Two hinged jaws clamp a cymbal's tilt on a double cone; this is the front one. The datum is the cone's centre, with x across the jaws, y backwards and z up the cymbal post. The cone's side slopes 30° to the y axis, from a 12 mm radius at y = -3 to 9.4 mm at y = -7.5. Its rim and the 6 mm neck behind it turn in the gap, so the jaw's main face stays at y = -4. Cone and neck belong to the stem on the boom's end, and the neck swings below the hinge's knuckle as the tilt is set.

A 3 mm hinge pin stands along z at x = -20, y = 9.2. It is held in the rear jaw, which leaves a slot 7.4 mm high centred on z = 12.5. An M8 clamp bolt along y at x = 22.5 has a knurled neck and a 12 mm head, whose underside is at y = -11; it must not turn in this jaw. At 3 N m on its wing nut the bolt pulls 1,900 N. The front is in full view and should be bright. Yearly need: 20,000.

The jaw is a lever. With the hinge 20 mm and the bolt 22.5 mm from the cone, a 1,900 N bolt puts 1,900 x 42.5/20 = 4.0 kN on the cone and leaves 2.1 kN on the hinge. The hinge is therefore the place to strengthen.

Its knuckle is 7 mm high and 8 mm wide at the root, and reaches back to the pin. Draft leaves 6.4 x 7.4 mm there. Beside the 3.2 mm hole, 27 mm² carries 2.1 kN: 78 MPa before bending. A rib standing 6 mm into the gap ties the knuckle to the body, cut off at a slant to clear the cone's rim.

I cast the jaw in zinc round the bolt's knurled neck, which stops it turning without a nut or a square. A 7 mm ear carries the bolt's head.

The front is a faceted block. Solid, it would shrink and sink, so it is cored from the cone's side, with 3 mm left at the front. The pin hole is drilled, then the jaw is chromed.

CAD program (CadQuery, mm):

```python
"""Front jaw. It is cast round the bolt's neck."""

from math import radians, tan
import cadquery as cq

DRAFT, CORE_DRAFT, SEAT_DRAFT = 1.5, 2.5, 1.3
M8 = 8
STEM_T = 6
CONE_R = 12
CONE_H = 4.5
CONE_ANGLE = 30
JAW_GAP, JAW_BASE, JAW_FRONT = 4, 9, 21  # from the stem's middle
KNUCKLE_HOLE = 3.2
BLOCK, BLOCK_FACE = (36, 28), (18, 14)
HINGE_X = -20
HINGE_Y = 9.2
KNUCKLE_R = 4
KNUCKLE_Z, KNUCKLE_H, HINGE_TOP = 12.5, 7, 22  # the front jaw's knuckle lies high, clear of the neck
FRONT_RIB_LOW, FRONT_RIB_HIGH, FRONT_RIB_H = 10, 17, 6  # its edges' lengths from the hinge, and its height; it clears the stem's rim
BLOCK_CORES = ((12.5, 9), (12.5, -9), (-12.5, 9), (-14, -6))  # outward and down; the last lies below the rib
BOLT_X, BOLT_SEAT = 22.5, 11
CUP_D = 18


def slope(angle):
    return tan(radians(angle))


def core(d, depth, draft=SEAT_DRAFT, tip=0.5):
    """A cored hole down from z = 0, d across at its mouth; it narrows with its draft, and its floor's edge is rounded to the radius tip."""
    pin = cq.Solid.makeCone(d / 2 - depth * slope(draft), d / 2, depth, pnt=cq.Vector(0, 0, -depth))
    return cq.Workplane(obj=pin).faces("<Z").edges().fillet(tip)


def cone_seat():
    """A jaw's seat for the stem's cone, down from the jaw's face."""
    return core(2 * (CONE_R - (JAW_GAP - STEM_T / 2) * slope(CONE_ANGLE)), CONE_H, CONE_ANGLE)


def rounded(width, height, r):
    """A rectangle with rounded corners."""
    return cq.Sketch().rect(width, height).vertices().fillet(r)


def face(x=0, z=0):
    """The jaw's face, looking toward its front."""
    return cq.Workplane("XZ", origin=(x, -JAW_GAP, z))


def in_face(tool):
    """Turns a tool that points down z into the jaw's face."""
    return tool.rotate((0, 0, 0), (1, 0, 0), -90).translate((0, -JAW_GAP, 0))


machined = True

jaw = (
    face(-1.5)
    .placeSketch(rounded(BLOCK[0] + 4, BLOCK[1] + 0.6, 1))
    .extrude(JAW_BASE - JAW_GAP, taper=2 * DRAFT)
)
jaw = jaw.union(
    face(HINGE_X + KNUCKLE_R / 2, KNUCKLE_Z)
    .placeSketch(rounded(3 * KNUCKLE_R, KNUCKLE_H, 0.8))
    .extrude(JAW_BASE - JAW_GAP, taper=2 * DRAFT)
)

# the faceted block
jaw = jaw.union(
    cq.Workplane("XZ", origin=(0, -JAW_BASE, 0))
    .rect(*BLOCK)
    .workplane(offset=JAW_FRONT - JAW_BASE)
    .rect(*BLOCK_FACE)
    .loft()
)

# the bolt's ear
jaw = jaw.union(
    face(BOLT_X - 4)
    .slot2D(2 * 4 + CUP_D - 1, CUP_D - 1)
    .extrude(BOLT_SEAT - JAW_GAP, taper=2 * DRAFT)
)

# the knuckle reaches back over the stem's neck
knuckle = (
    face(HINGE_X, KNUCKLE_Z)
    .placeSketch(rounded(2 * KNUCKLE_R, KNUCKLE_H, 0.8))
    .extrude(-JAW_GAP - HINGE_Y - KNUCKLE_R, taper=SEAT_DRAFT)
)
knuckle = knuckle.intersect(
    cq.Workplane("XY", origin=(HINGE_X, -JAW_GAP, 0))
    .slot2D(2 * (JAW_GAP + HINGE_Y + KNUCKLE_R), 2 * KNUCKLE_R, 90)
    .extrude(HINGE_TOP)
)
jaw = jaw.union(knuckle)

# a rib between the jaws ties the knuckle into the block
low, high = KNUCKLE_Z - KNUCKLE_H / 2, (BLOCK[1] + 0.6) / 2
rib = (
    cq.Sketch()
    .polygon([
        (HINGE_X, low),
        (HINGE_X + FRONT_RIB_LOW, low),
        (HINGE_X + FRONT_RIB_HIGH, high),
        (HINGE_X, high),
        (HINGE_X, low),
    ])
    .vertices("not <X")
    .fillet(0.8)
)
jaw = jaw.union(face().placeSketch(rib).extrude(-FRONT_RIB_H, taper=SEAT_DRAFT))

jaw = jaw.cut(in_face(cone_seat()))
jaw = jaw.cut(cq.Workplane("XZ", origin=(BOLT_X, 0, 0)).circle(M8 / 2).extrude(BOLT_SEAT))

# the block is cored out
jaw = jaw.cut(in_face(core(17, JAW_FRONT - JAW_GAP - CONE_H - 3, 15).translate((0, 0, -CONE_H))))
for x, y in BLOCK_CORES:
    jaw = jaw.cut(in_face(core(5, 6, 2 * CORE_DRAFT).translate((x, y, 0))))

if machined:
    jaw = jaw.cut(
        cq.Workplane("XY", origin=(HINGE_X, HINGE_Y, 0)).circle(KNUCKLE_HOLE / 2).extrude(HINGE_TOP)
    )

result = jaw
```
